This housing keeps a farm drone's 112 × 104 mm flight board dry and carries 330 g of sensors, in rain and spray, 8,000 a year. From the centre of the supporting beam's front face (x across, y forward, z up), it is held by M5 bolts at x ±56, z −12 and M4 screws into the beam's top at x ±40, y −9, z 33, with cable holes of 14 mm at x ±52, z 3; the board's screws lie at x ±33, y 59 and 109. A forward radar needs M4 holes at x ±28, z 4, a forward-looking camera hangs below at y 150, and a ground radar at y 105 must look 10° forward to miss the spreader; a gasketed lid, sloping down 11° toward the front, closes the top with screws at x ±37, 16 and 160 mm along its upper face, which starts at y 0, z 64 and lies 3.5 mm above the housing's rim. M4 screws at x ±16 hold the camera and the ground radar, the latter at z −33. Each sensor's lead enters at x 0 through a 10 mm hole, sealed by an O-ring in the sensor: at z 13 for the forward radar, midway between the camera's screws, and 42 mm behind the ground radar's screws along its slope.

One open tub holds everything, so there is a single long joint to seal, at the top. I mould it in PA6-GF30 with 2.5 mm walls; at this volume the tool can include side cores for the holes in front and rear walls.

- The rear wall has a flat pad against the beam. Two tabs reach over the beam's top, so the screws there help the two bolts carry the overhanging nose. Left open, the two cable holes, the two bolt holes and the six sensor screw holes would let rain creep in. So the bolts' nuts and the sensor screws' heads are set in neutral-cure silicone, and the cable holes are filled with it round their cables, 10 mm deep into the beam. Whoever changes a sensor or a cable renews it.
- The ground radar gets a well in the floor with a bottom sloped by 10°. This gives its angle without a separate wedge.
- The board stands on four 7 mm pillars, above the floor.
- The lid's screws enter oval pillars, 6.8 mm wide and 7.8 mm long at the foot, each tied to an end wall by a rib because they are tall and thin. Round 6.8 mm pillars would be too weak at the top of the rear pair: draft narrows them to 5.4 mm, and the tilted 2.3 mm hole enters 1 mm off centre, which leaves 0.55 mm of wall in front of it for the screw to split. The ovals reach 1 mm further toward the front, which gives 1.5 mm there. These screws pass through the lid inside its gasket, and rain could follow them in. So each time the lid is closed, a ring of neutral-cure silicone goes on each pillar's top, round the hole.

The side walls have 0.6° of draft. The tilted screw holes are drilled in a jig.

The model, in FreeCAD:

```python
"""Nose tray."""

import math
import FreeCAD as App
import Part
from FreeCAD import Vector

DRAFT = 1.5
GASKET_GAP = 1
BEAM_HALF = 33
RECESS_BOSS = (56, -12)
WEB_HOLE = (52, 3)
NOSE_X, NOSE_LONG, NOSE_FLOOR, NOSE_RIM, NOSE_SLOPE, NOSE_WALL = 66, 176, -28, 64, 11, 2.5
TRAY_TAB, TAB_TOP, TRAY_RIM = (40, -9), BEAM_HALF + 3.5, -NOSE_WALL - GASKET_GAP
FLIGHT_Y = 84
FLIGHT_Z = -12
FLIGHT_SCREW = (33, 25)
COVER_SCREWS, RADAR_SCREW, RADAR_Z, TERRAIN_Y, CAMERA_Y = [(x, y) for x in (37, -37) for y in (16, 160)], 28, 4, 105, 150
RADAR_LEAD = 9
TERRAIN_LEAD = -42
SENSOR_SCREW = 16
TERRAIN_TILT, TERRAIN_DROP, WELL_PLAN, WELL_DEEP = 10, 5, [(24, -57, 6), (24, 10, 6)], 14      # the terrain radar leans forward, so that its beam misses the spreader


def level(x, y, height, side=False):
    """The point of a sketch at that z, or at that y (side: sketches in x and z)."""
    return Vector(x, height, y) if side else Vector(x, y, height)


def both(points):
    """An outline from its half at +x."""
    return [*points, *[(-x, y, r) for x, y, r in reversed(points)]]


def four(x, y):
    return [(x, y), (-x, y), (-x, -y), (x, -y)]


def outline(points, height, side=False):
    """A wire from corners (x, y, radius)."""
    corners, edges = [], []
    for k, (x, y, r) in enumerate(points):
        at = Vector(x, y, 0)
        before, after = points[k - 1], points[(k + 1) % len(points)]
        a = (Vector(before[0], before[1], 0) - at).normalize()
        b = (Vector(after[0], after[1], 0) - at).normalize()
        half = a.getAngle(b) / 2
        if r:
            corner = (at + a * (r / math.tan(half)), at + (a + b).normalize() * (r / math.sin(half) - r), at + b * (r / math.tan(half)))
        else:
            corner = (at,)
        corners.append([level(p.x, p.y, height, side) for p in corner])
    for here, after in zip(corners, corners[1:] + corners[:1]):
        if len(here) == 3:
            edges.append(Part.Arc(*here).toShape())
        edges.append(Part.LineSegment(here[-1], after[0]).toShape())
    return Part.Wire(edges)


def grown(points, by):
    """An anticlockwise convex outline of (x, y, radius), moved outward; sharp corners stay sharp."""
    out = []
    for k, (x, y, r) in enumerate(points):
        at = Vector(x, y, 0)
        before, after = points[k - 1], points[(k + 1) % len(points)]
        a = (at - Vector(before[0], before[1], 0)).normalize()
        b = (Vector(after[0], after[1], 0) - at).normalize()
        shift = (a + b).cross(Vector(0, 0, by / (1 + a.dot(b))))
        out.append((x + shift.x, y + shift.y, r + by if r else 0))
    return out


def pad(points, start, end, draft, side=False):
    """An outline extruded from start to end; it narrows by the draft."""
    inset = abs(end - start) * math.tan(math.radians(draft))
    return Part.makeLoft([outline(points, start, side), outline(grown(points, -inset), end, side)], True, True)


def block(x0, x1, y0, y1, start, end, radius, draft, side=False):
    return pad([(x0, y0, radius), (x1, y0, radius), (x1, y1, radius), (x0, y1, radius)], start, end, draft, side)


def boss(at, diameter, start, end, draft=0, side=False):
    a, b = (level(at[0], at[1], h, side) for h in (start, end))
    length = abs(end - start)
    if draft:
        return Part.makeCone(diameter / 2, diameter / 2 - length * math.tan(math.radians(draft)), length, a, b - a)
    return Part.makeCylinder(diameter / 2, length, a, b - a)


def rib(a, b, width, start, end, draft=DRAFT):
    a, b = Vector(a[0], a[1], 0), Vector(b[0], b[1], 0)
    across = (b - a).normalize().cross(Vector(0, 0, width / 2))
    return pad([(p.x, p.y, 0) for p in (a + across, b + across, b - across, a - across)], start, end, draft)


def hole(at, along, d, depth):
    """A drilled hole, full size to that depth."""
    r = d / 2
    shank = Part.makeCylinder(r, depth + 0.5, at - along * 0.5, along)
    return shank.fuse(Part.makeCone(r, 0, 0.6 * r, at + along * depth, along))


RIM = App.Placement(Vector(0, 0, NOSE_RIM), App.Rotation(Vector(1, 0, 0), -NOSE_SLOPE))
TERRAIN = App.Placement(Vector(0, TERRAIN_Y, NOSE_FLOOR - TERRAIN_DROP), App.Rotation(Vector(1, 0, 0), TERRAIN_TILT))


def nose_plan(inset=0):
    return grown([(-NOSE_X, 0, 5), (NOSE_X, 0, 5), (NOSE_X, NOSE_LONG - 30, 40), (NOSE_X - 20, NOSE_LONG, 12), (20 - NOSE_X, NOSE_LONG, 12), (-NOSE_X, NOSE_LONG - 30, 40)], -inset)


def over_rim():
    return Part.makeBox(400, 400, 200 - TRAY_RIM, Vector(-200, -100, TRAY_RIM)).transformed(RIM.toMatrix())


rim_down = RIM.Rotation.multVec(Vector(0, 0, -1))
terrain_up = TERRAIN.Rotation.multVec(Vector(0, 0, 1))
TRAY_HOLES = [hole(RIM.multVec(Vector(x, y, TRAY_RIM)), rim_down, 2.3, 8.5) for x, y in COVER_SCREWS]
TRAY_HOLES += [hole(Vector(s * TRAY_TAB[0], TRAY_TAB[1], TAB_TOP), Vector(0, 0, -1), 4.5, 5) for s in (1, -1)]
TRAY_HOLES += [hole(TERRAIN.multVec(Vector(x, y, 0)), terrain_up, d, NOSE_WALL + 1) for x, y, d in ((-SENSOR_SCREW, 0, 4.5), (SENSOR_SCREW, 0, 4.5), (0, TERRAIN_LEAD, 10))]
TRAY_REAR = [((s * x, z), d) for s in (1, -1) for (x, z), d in ((RECESS_BOSS, 5.5), (WEB_HOLE, 14))]      # sealed with silicone from inside, as are the sensors' screws
TRAY_FRONT = [((RADAR_SCREW, RADAR_Z), 4.5), ((-RADAR_SCREW, RADAR_Z), 4.5), ((0, RADAR_Z + RADAR_LEAD), 10)]


def terrain_well(inset):
    """Sunk into the tray's floor; its sloping bottom carries the terrain radar, and ends in a flat for the gate."""
    well = pad(grown(both(WELL_PLAN), -inset), NOSE_FLOOR + NOSE_WALL, NOSE_FLOOR - WELL_DEEP + inset, DRAFT)
    well = well.translated(Vector(0, TERRAIN_Y, 0))
    below = Part.makeBox(100, 140, 50 + inset, Vector(-50, -90, -50))
    return well.cut(below.transformed(TERRAIN.toMatrix()))


floor = NOSE_FLOOR + NOSE_WALL
part = pad(nose_plan(), NOSE_RIM + 1, NOSE_FLOOR, 0.6)
part = part.makeFillet(3, [e for e in part.Edges if abs(e.CenterOfMass.z - NOSE_FLOOR) < 0.001])
tab = block(TRAY_TAB[0] - 20, TRAY_TAB[0] + 8, BEAM_HALF - 0.02, TAB_TOP + 0.1, 2, TRAY_TAB[1] - 6, 1, 0.55, True)
part = part.multiFuse([
    block(-61, 61, NOSE_FLOOR + 5, TAB_TOP + 2, 2, 0, 3, 3, True),
    block(-36, 36, RADAR_Z - 16, RADAR_Z + 22, NOSE_LONG - 2, NOSE_LONG, 3, 3, True),
    tab,
    tab.mirror(Vector(0, 0, 0), Vector(1, 0, 0)),
    terrain_well(0),
]).removeSplitter()
part = part.cut(pad(nose_plan(NOSE_WALL), NOSE_RIM + 1, floor, 0.6)).cut(terrain_well(NOSE_WALL))

inside = [boss((x, FLIGHT_Y + y), 7, floor, FLIGHT_Z, 1) for x, y in four(*FLIGHT_SCREW)]
for x, y in COVER_SCREWS:
    seat = RIM.multVec(Vector(x, y, 0))
    pillar = RIM.multVec(Vector(x, y, TRAY_RIM - 5))
    inside.append(block(pillar.x - 3.4, pillar.x + 3.4, pillar.y - 3.4, pillar.y + 4.4, floor, NOSE_RIM, 3, 0.5))      # 1 longer toward the front, where the tilted holes enter
    inside.append(rib((seat.x, seat.y), (seat.x, 1.2 if seat.y < FLIGHT_Y else NOSE_LONG - 1.2), 2.8, floor, NOSE_RIM, 0.5))
part = part.multiFuse(inside).removeSplitter()

part = part.cut(over_rim())
holes = [boss((x, FLIGHT_Y + y), 2.4, FLIGHT_Z, floor, 0.5) for x, y in four(*FLIGHT_SCREW)]
holes += [boss(at, d, -1, 4, side=True) for at, d in TRAY_REAR]
holes += [boss(at, d, NOSE_LONG + 1, NOSE_LONG - 4, side=True) for at, d in TRAY_FRONT]
holes += [boss((x, CAMERA_Y), d, NOSE_FLOOR, floor) for x, d in ((-SENSOR_SCREW, 4.5), (SENSOR_SCREW, 4.5), (0, 10))]
for tool in holes + TRAY_HOLES:
    part = part.cut(tool)

result = part.removeSplitter()
Part.show(result)
```
